Ball bushings lie in a through bore and would creep out as the carriage runs. A cover on each end of the housing keeps them in. On one of the carriage's two shafts it also meets the rubber stop at the end of travel.

1. From the shaft's axis: the housing's end is a half circle of 28 mm radius above, and 56 mm wide down to 25 mm below.
2. Its bore is 31.75 mm; the bushing lies flush with the end. The shaft is 19.05 mm.
3. Two M3 threads, 6 mm deep, lie 12 mm either side of the axis and 20 mm below it.
4. The rubber stop is a ring of 40 mm outside diameter round the shaft, and presses with about 0.8 kN.
5. At most 2 mm of length is free.
6. 1,200 a year.

The cover is backed by the housing and the bushing wherever the stop presses, so it works in compression and can be thin. I laser cut it from 1.52 mm aluminium 5052 sheet and need no bend.

The hole for the shaft is 22 mm. It clears the shaft by 1.5 mm all round and still covers the outer 4.9 mm of the bushing's end, which is ample to hold it.

The outline follows the housing but lies 0.3 mm inside it, so small errors don't leave an edge standing out. Two 3.4 mm holes take the M3 screws. Button heads reach in to 20.5 mm from the axis, just outside the rubber's 20 mm radius, so the stop first meets the plate and not the screws.

CAD program (CadQuery, mm):

```python
"""Bushing retainer."""

import cadquery as cq

GUIDE_Z = 97
CARRIAGE_H = 144
SLIDER_W = 56
RETAINER_T, RETAINER_BORE, RETAINER_SCREW = 1.52, 22, (12, -20)
CLEARANCE = {3: 3.4, 4: 4.5, 5: 5.5, 6: 6.6, 8: 9, 10: 11, 16: 17.5}

SLIDER_DROP = GUIDE_Z - CARRIAGE_H / 2
RETAINER_SPOTS = [(-RETAINER_SCREW[0], RETAINER_SCREW[1]), RETAINER_SCREW]


def slider_section(inset=0.0):
    r = SLIDER_W / 2 - inset
    bottom = inset - SLIDER_DROP
    return (
        cq.Workplane("XZ")
        .moveTo(-r, 0)
        .lineTo(-r, bottom)
        .lineTo(r, bottom)
        .lineTo(r, 0)
        .threePointArc((0, r), (-r, 0))
        .close()
    )


retainer = (
    slider_section(0.3)
    .pushPoints([(0, 0)])
    .circle(RETAINER_BORE / 2)
    .pushPoints(RETAINER_SPOTS)
    .circle(CLEARANCE[3] / 2)
    .extrude(-RETAINER_T)
)

result = retainer
```
